- Joins a post and a crossbar of a robot's sensor tower at a right angle and keeps the frame square.
- Both are 40 × 40 mm aluminium profile with an 8 mm slot along the middle of each face. The slots take M8 nuts 20 mm long.
- The crossbar butts against the post's side. Datum: the post's outer edge and the crossbar's outer edge, on the common front face. The post fills 0 to 40 mm across; the bar starts at 40 mm.
- Worst load: about 20 Nm of racking when the robot hits a kerb sideways.
- The plate should leave the view between the posts as open as it can.
- Rain and sun. 80 a year.

To hold a moment, the plate needs two screws in each profile, set well apart. In the bar they are 29 mm apart, so 20 Nm puts about 690 N on each. In the post they are 38 mm apart, with about 530 N each. The clamping of M8 screws carries that by friction.

The first bar screw is 12 mm from the bar's end, which leaves its 20 mm nut fully inside the slot.

The outline follows from the screws: 96 mm along the bar and 70 mm along the post. A sloped edge joins the two arms, since a plain L would be weakest at its inner corner. Everything beyond the slope is left off, for the view. In 4 mm 5052 the stress at the first bar hole stays under 10 MPa. The plate is laser-cut with 9 mm holes, tumbled to take off the sharp edges, and anodised.

CAD program (CadQuery, mm):

```python
"""Corner plate. z = 0 is the middle of its thickness, 2 mm in front of the profiles' front face."""

import cadquery as cq

CLEAR = {3: 3.4, 4: 4.5, 5: 5.5, 6: 6.6, 8: 9, 10: 11, 12: 13.5}
PROFILE = 40
JOINT_T = 4
CORNER, CORNER_SCREWS = (96, 70), [(20, 17), (52, 20), (81, 20), (20, 55)]

length, height = CORNER
plate = (
    cq.Workplane("XY")
    .polyline([(0, 0), (length, 0), (length, PROFILE), (PROFILE, height), (0, height)])
    .close()
    .extrude(JOINT_T / 2, both=True)
    .edges("|Z")
    .fillet(2)
    .faces(">Z")
    .workplane(origin=(0, 0, 0))
    .pushPoints(CORNER_SCREWS)
    .hole(CLEAR[8])
)

result = plate
```
